An indoor vehicle charges by driving its nose against a dock. This part is one of the two live surfaces that the dock touches.

- Datum: the middle of its seat, on the flat face of an insulating block 150 mm long.
- A sprung blade, 5 mm high and 80 mm wide, presses on it at the datum's height, up to 15 mm off to either side.
- The blade comes through a 114 × 7 mm window in a cover whose inner face is 4 mm in front of the seat.
- The block has M4 threads 64 mm either side of the datum.
- A lead is soldered to its back, 18 mm from the datum, through a 12 mm hole.
- The other live part is centred 28 mm above or below; keep at least 8 mm between them.
- 54.6 V, 30 A, for up to 2 h, several times a day, indoors.
- 300 a year.

Thirty amperes and a soldered lead call for copper. Flat bar of 16 × 3 mm gives 48 mm², so the current density is only 0.63 A/mm². It is sawn to 142 mm and gets two countersunk holes. Nickel plating keeps the touched face from tarnishing.

The 16 mm height leaves 5.5 mm above and below a centred blade, and 12 mm to the other strip. The length carries the screws past the window: at 64 mm from the middle, a head's inner edge is at 59.5 mm, while the window ends at 57 mm. The blade therefore never meets a screw.

The countersinks are kept shallow, so that 1.3 mm of copper remains under each cone. The heads then stand 0.5 mm proud, which still leaves 0.5 mm to the cover.

The part in build123d (millimetres):

```python
"""Contact strip."""

import math
from types import SimpleNamespace as Sizes
from build123d import *

CLEARANCE = {3: 3.4, 4: 4.5, 5: 5.5, 6: 6.6, 8: 9, 10: 11}
SUNK_HEAD = {3: 6.72, 4: 8.96, 5: 11.2, 6: 13.44}  # ISO 10642
CONTACT_BLOCK = Sizes(width=150, z=(61, 117), bolt_y=40, screw_y=64, strip=(142, 16, 3), lead_y=18, washer=(5.3, 15, 1.2), counterbore=16)
BOTTOM = (Align.CENTER, Align.CENTER, Align.MIN)


def outline(profile):
    """A turned profile's corners as (diameter, z, radius of the arc that leads there), with its chamfers worked in.
    A corner is (diameter, z), (diameter, z, chamfer) or (diameter, z, chamfer, radius)."""
    points = []
    for k, (d, z, *more) in enumerate(profile):
        if more and more[0]:
            for other in (profile[k - 1], profile[(k + 1) % len(profile)]):
                run = math.hypot((other[0] - d) / 2, other[1] - z)
                points.append((d + (other[0] - d) * more[0] / run, z + (other[1] - z) * more[0] / run, 0))
        else:
            points.append((d, z, more[1] if len(more) > 1 else 0))
    return points


def section(profile):
    """The half section of a turned piece, on the XZ plane."""
    points = outline(profile)
    with BuildSketch(Plane.XZ) as half:
        with BuildLine():
            for (d0, z0, _), (d1, z1, radius) in zip(points, points[1:] + points[:1]):
                if radius:
                    RadiusArc((d0 / 2, z0), (d1 / 2, z1), radius)
                else:
                    Line((d0 / 2, z0), (d1 / 2, z1))
        make_face()
    return half.sketch


def turned(profile):
    with BuildPart() as part:
        revolve(section(profile), Axis.Z)
    return part.part


def sunk(d, depth):
    """The room of a countersunk screw whose head is level with the origin."""
    head, hole = SUNK_HEAD[d], CLEARANCE[d]
    return turned([(0, 1), (0, -depth), (hole, -depth), (hole, (hole - head) / 2), (head + 2, 1)])


length, width, thick = CONTACT_BLOCK.strip
with BuildPart() as strip:
    Box(length, width, thick, align=BOTTOM)
    with Locations(*[(side * CONTACT_BLOCK.screw_y, 0, thick + 0.5) for side in (-1, 1)]):
        add(sunk(4, thick + 1), mode=Mode.SUBTRACT)

result = strip.part
```
